Housing of a pneumatic tool changer's robot half; 500 a year. Datum: mating-face centre, z toward the robot, mm.

- Robot plate, at most 30 up: M4 screws (11.6, ±22), (-22.9, -10); 5 mm dowels (23, -8), (-13, 22).
- Tool ring below: takes a 30 boss, 23 deep.
- Guide pins 4.8, shanks 12 long: (19, -16), (-22.5, 10.4), held by M3 screws from above.
- Six 8 mm face seals, 2.6 deep, on a 48 circle at ±83°, ±105°, ±135°; from M5 ports, 8.5 bar.
- Piston 32, rod 12 downward: lower stop z 4.5, stroke 5.2, 7 bar, two M5 ports. Spring 23 outside, seat z 0.7. Cap 35×4.5, underside z 18, under a 1.5 circlip.
- Three cams 4.2 thick at 0°, 120°, 240°, on 3 × 12 dowels, radius 11.8, z -12.5; 811 N each. A 15.6 spool drives them.
- Contact block: flat x 27, M3 at y ±10, z 6.6.

Most of it is round about one axis or drilled straight in, so I turn the body and boss as one piece from 7075-T6 bar, then drill both faces and index it for ports, flat and pivots. Black anodising gives the bores a hard skin.

The M4 heads sit in 7.5 mm counterbores that reach 28.7 mm out, so the body is 60 mm across. Cap, circlip and a 2 mm margin bring it to 26 mm high.

The boss is 30 by 19.5 mm with a 2 mm lead-in. Three 4.3 mm slots take the cams. Each pivot hole has a 3.5 mm mouth and narrows to 2.8 mm, so the dowel stops on a step and can be knocked out. A set screw from the end face locks it. Its hole leaves the dowel 1.6 mm of full seat on that side: 811 / 2 / (3 × 1.6) = 84 MPa.

The bore opens to 33 mm where the upper air enters, so the piston's O-ring passes that drilling without touching its edge.

The model, in build123d:

```python
"""Body. Z = 0 is the boss's free end; the brief's z counts from the mating face, FACE_Z."""

from math import cos, radians, sin, sqrt, tan
from build123d import *

BODY_D, BODY_H = 60, 26
BOSS_D, BOSS_L, BOSS_LEAD, BOSS_ROOT = 30, 19.5, 2, 0.8
BOSS_BORE_D, BOSS_BORE_L = 17, 16
FACE_Z = BOSS_L  # the mating face
TOP_Z = FACE_Z + BODY_H  # the robot face
FLAT_X = 27
EDGE = 0.3  # edge breaks and lead-ins
CORNER = 0.5  # turned inside corners
DRILL_POINT = 140
BORE_D, STROKE, FLOOR_Z = 32, 5.2, 24
ROD_D = 12
MOUTH_D, MOUTH_L = 35, 8.2
SEAL_LEAD, SEAL_STEP = 1, 0.5  # length and height of the lead-ins that O-rings pass
RELIEF_BORE_D, RELIEF_BORE_L = 33, 2  # the uncouple air enters here, where the piston's O-ring passes without touching
CLIP_GROOVE_D = 37
CLIP_GROOVE_W = 1.6
CLIP_MARGIN = 2
HUB_D, WELL_W, WELL_Z = 16.4, 5, 20.2  # the spring's seat, round the hub that guides the rod
ROD_RING = (11.5, 1.5, 14.4, 2)
ROD_RING_Z = BOSS_BORE_L + STROKE + 0.4  # what the rod exposes in the open boss never reaches its seal
PORT_D, PORT_CORE_D, PORT_THREAD_L, PORT_CORE_L = 5, 4.2, 7, 8.5  # 5 of full thread, and 2 for the tap's lead
SPOT_D, SPOT_DEPTH = 10.2, 0.7
SEAT_R = BODY_D / 2 - SPOT_DEPTH
USER_ANGLES = [side * angle for side in (1, -1) for angle in (83, 105, 135)]
USER_Z = TOP_Z - 8.2
COUPLE_PORT, UNCOUPLE_PORT = (173, TOP_Z - 20.4), (187, TOP_Z - 9.2)  # angle, height
FEED_D = 1.5  # drilling from an actuation port into the cylinder
AIRWAY_D, SEAL_CIRCLE_D = 3, 48
SEAL_D = 8
SEAL_SEAT_LEAD = 0.2
SEAL_SEAT_L = 2.6
MOUNT_HOLES = [(11.6, 22), (11.6, -22), (-22.9, -10)]
MOUNT_D, MOUNT_HEAD_D, MOUNT_HEAD_L = 4.5, 7.5, 12  # for ISO 4762 M4 x 20
DOWELS = [(23, -8), (-13, 22)]
DOWEL_D, DOWEL_L, DOWEL_PROUD = 5, 8, 2.5  # m6 in H7, a light press that the thin wall beside it bears for good
REAM_STOCK, REAM_SHORT = 0.2, 0.6  # a reamed hole is drilled so much smaller and deeper
PINS = [(19, -16), (-22.5, 10.4)]
PIN_D = 4.8
PIN_SHANK_L = 12
SCREW_D = 3
SCREW_HOLE_D, SCREW_SINK_D, SCREW_SINK_L = 3.2, 6, 3.5
BLOCK_PITCH, BLOCK_Z = 20, FACE_Z + 6.6
INSERT_D = 3.65
INSERT_MOUTH_D = 4.1
INSERT_CORE_D, INSERT_THREAD_L, INSERT_CORE_L = 3.15, 6, 7.5
CAM_ANGLES = (0, 120, 240)
SLOT_W = 4.3
SLOT_L = 15.8
PIVOT_R = 11.8
PIVOT_Z = 7
PIVOT_D = 3
PIVOT_L = 12
PIVOT_MOUTH_D, PIVOT_EXIT_D = 3.5, 2.8  # a pivot goes in at the spot face, and stops on the step to the knock-out hole
SET_D = 2.5
SET_CORE_D = 2.05
SET_OFFSET = 5
BASE = (Align.CENTER, Align.CENTER, Align.MIN)


def polar(r, angle):
    return r * cos(radians(angle)), r * sin(radians(angle))


def radial(angle, r, z):
    """A place on the round wall, its Z pointing outward and its Y upward."""
    return Location(Plane((*polar(r, angle), z), x_dir=(*polar(1, angle + 90), 0), z_dir=(*polar(1, angle), 0)))


def point_l(d):
    """Length of a drill's point."""
    return d / 2 / tan(radians(DRILL_POINT / 2))


def section(corners):
    """Half section of a round piece from its corners: (r, z), or (r, z, radius) if rounded."""
    with BuildSketch() as sketch:
        Polygon(*[corner[:2] for corner in corners], align=None)
        for r, z, radius in [corner for corner in corners if len(corner) == 3]:
            fillet(sketch.vertices().sort_by_distance((r, z))[0], radius)
    return Plane.XZ * sketch.sketch


def drilling(*steps):
    """The room of a blind stepped hole down -Z: (diameter, depth) each, ending in the drill's point."""
    corners, top = [(0, 0)], 0
    for d, depth in steps:
        corners += [(d / 2, -top), (d / 2, -depth)]
        top = depth
    outline = section(corners + [(0, -top - point_l(steps[-1][0]))])
    with BuildPart() as room:
        revolve(outline, Axis.Z)
    return room.part


BODY_RIM = [(BODY_D / 2 - EDGE, TOP_Z), (BODY_D / 2, TOP_Z - EDGE)]
BOSS_OUTSIDE = [
    (BOSS_D / 2 - BOSS_LEAD, 0), (BOSS_D / 2, BOSS_LEAD), (BOSS_D / 2, FACE_Z, BOSS_ROOT),
    (BODY_D / 2 - EDGE, FACE_Z), (BODY_D / 2, FACE_Z + EDGE),
]
BOSS_INSIDE = [
    (BOSS_BORE_D / 2 + EDGE, 0), (BOSS_BORE_D / 2, EDGE), (BOSS_BORE_D / 2, BOSS_BORE_L, CORNER),
    (ROD_D / 2 + EDGE, BOSS_BORE_L), (ROD_D / 2, BOSS_BORE_L + EDGE),
]
SHELF_Z, CLIP_FLOOR_Z = TOP_Z - MOUTH_L, TOP_Z - CLIP_MARGIN - CLIP_GROOVE_W
CYLINDER = [
    (MOUTH_D / 2 + SEAL_STEP, TOP_Z), (MOUTH_D / 2, TOP_Z - SEAL_LEAD), (MOUTH_D / 2, SHELF_Z, CORNER),
    (RELIEF_BORE_D / 2, SHELF_Z), (RELIEF_BORE_D / 2, SHELF_Z - RELIEF_BORE_L),
    (BORE_D / 2, SHELF_Z - RELIEF_BORE_L - SEAL_LEAD), (BORE_D / 2, FLOOR_Z, CORNER),
    (ROD_D / 2 + CORNER, FLOOR_Z), (ROD_D / 2, FLOOR_Z - CORNER),
]
CLIP_GROOVE_LEAD = [(MOUTH_D / 2 + SEAL_STEP, CLIP_FLOOR_Z), (MOUTH_D / 2, CLIP_FLOOR_Z - SEAL_LEAD)]  # on the flank that bears nothing
PIVOT_OUT_Y = sqrt((BOSS_D / 2) ** 2 - (PIVOT_R - PIVOT_MOUTH_D / 2) ** 2)
PIVOT_SEAT_Y = PIVOT_L / 2 + 0.4
PIVOT_STOP_Y = PIVOT_L / 2 - PIVOT_D / 10 + (PIVOT_D - PIVOT_EXIT_D) / 2  # the step that a pivot's chamfer meets
SET_CORE_L = PIVOT_Z + 1

outline = section(BOSS_OUTSIDE + BODY_RIM[::-1] + CYLINDER + BOSS_INSIDE[::-1])
port = drilling((PORT_D, PORT_THREAD_L), (PORT_CORE_D, PORT_CORE_L))
airway = drilling((SEAL_D, SEAL_SEAT_L), (AIRWAY_D, USER_Z - FACE_Z))
dowel_hole = drilling((DOWEL_D, DOWEL_L - DOWEL_PROUD), (DOWEL_D - REAM_STOCK, DOWEL_L - DOWEL_PROUD + REAM_SHORT))
insert_hole = drilling((INSERT_D, INSERT_THREAD_L), (INSERT_CORE_D, INSERT_CORE_L))
set_hole = drilling((SET_D, PIVOT_Z), (SET_CORE_D, SET_CORE_L))
pivot_mouth = drilling((PIVOT_MOUTH_D, PIVOT_OUT_Y - PIVOT_SEAT_Y))
clip_lead = section([(0, CLIP_FLOOR_Z)] + CLIP_GROOVE_LEAD + [(0, CLIP_FLOOR_Z - SEAL_LEAD)])
well = section([(HUB_D / 2, FLOOR_Z), (HUB_D / 2, WELL_Z, CORNER), (HUB_D / 2 + WELL_W, WELL_Z, CORNER), (HUB_D / 2 + WELL_W, FLOOR_Z)])
under = lambda x, y, z: Location((x, y, z), (180, 0, 0))
with BuildPart() as body:
    revolve(outline, Axis.Z)
    # Grooves for the circlip and the rod's O-ring
    with Locations((0, 0, CLIP_FLOOR_Z)):
        Cylinder(CLIP_GROOVE_D / 2, CLIP_GROOVE_W, align=BASE, mode=Mode.SUBTRACT)
    revolve(clip_lead, Axis.Z, mode=Mode.SUBTRACT)
    with Locations((0, 0, ROD_RING_Z)):
        Cylinder(ROD_RING[2] / 2, ROD_RING[3], mode=Mode.SUBTRACT)
    # The spring's well
    revolve(well, Axis.Z, mode=Mode.SUBTRACT)
    # Flat for the electrical block
    split(bisect_by=Plane.YZ.offset(FLAT_X), keep=Keep.BOTTOM)
    with Locations(*[radial(0, FLAT_X, BLOCK_Z) * Pos(side * BLOCK_PITCH / 2, 0) for side in (1, -1)]):
        add(insert_hole, mode=Mode.SUBTRACT)
        CounterSinkHole(INSERT_CORE_D / 2, INSERT_MOUTH_D / 2, INSERT_THREAD_L, 90)
    # Eight ports, the two that feed the cylinder, and the six airways with their seal seats
    drive_ports = [radial(angle, SEAT_R, z) for angle, z in (COUPLE_PORT, UNCOUPLE_PORT)]
    with Locations(*drive_ports, *[radial(angle, SEAT_R, USER_Z) for angle in USER_ANGLES]):
        Cylinder(SPOT_D / 2, 2 * SPOT_DEPTH, align=BASE, mode=Mode.SUBTRACT)
        add(port, mode=Mode.SUBTRACT)
    with Locations(*drive_ports):
        Hole(FEED_D / 2, SEAT_R - BORE_D / 2 + 1)
    with Locations(*[under(*polar(SEAL_CIRCLE_D / 2, angle), FACE_Z) for angle in USER_ANGLES]):
        add(airway, mode=Mode.SUBTRACT)
        CounterSinkHole(AIRWAY_D / 2, SEAL_D / 2 + SEAL_SEAT_LEAD, SEAL_D, 90)
    # Mounting holes and dowel holes
    with Locations(*[under(x, y, FACE_Z) for x, y in MOUNT_HOLES]):
        Hole(MOUNT_D / 2, BODY_H)
        Hole(MOUNT_HEAD_D / 2, MOUNT_HEAD_L)
    with Locations(*[(x, y, TOP_Z) for x, y in DOWELS]):
        add(dowel_hole, mode=Mode.SUBTRACT)
        CounterSinkHole(SCREW_D / 2, DOWEL_D / 2 + EDGE, DOWEL_D, 90)
    # Seats of the tapered pins, and their screws' holes
    with Locations(*[under(x, y, FACE_Z) for x, y in PINS]):
        Hole((PIN_D - REAM_STOCK) / 2, PIN_SHANK_L)
        Hole(PIN_D / 2, PIN_SHANK_L - REAM_SHORT)
        CounterSinkHole(SCREW_HOLE_D / 2, PIN_D / 2 + EDGE, BODY_H, 90)
    with Locations(*[(x, y, TOP_Z) for x, y in PINS]):
        Hole(SCREW_SINK_D / 2, SCREW_SINK_L)
    # Three slots, each crossed by a pivot's hole, with a set screw's hole beside it
    with PolarLocations(0, len(CAM_ANGLES)):
        with Locations((PIVOT_R, 0, 0)):
            Box(PIVOT_R, SLOT_W, SLOT_L, align=BASE, mode=Mode.SUBTRACT)
        with Locations(Location((PIVOT_R, -PIVOT_OUT_Y, PIVOT_Z), (90, 0, 0))):
            add(pivot_mouth, mode=Mode.SUBTRACT)
            Hole(PIVOT_D / 2, PIVOT_OUT_Y + PIVOT_STOP_Y)
            Hole(PIVOT_EXIT_D / 2, 2 * PIVOT_OUT_Y)
        with Locations(under(PIVOT_R, SET_OFFSET, 0)):
            add(set_hole, mode=Mode.SUBTRACT)

result = body.part
```
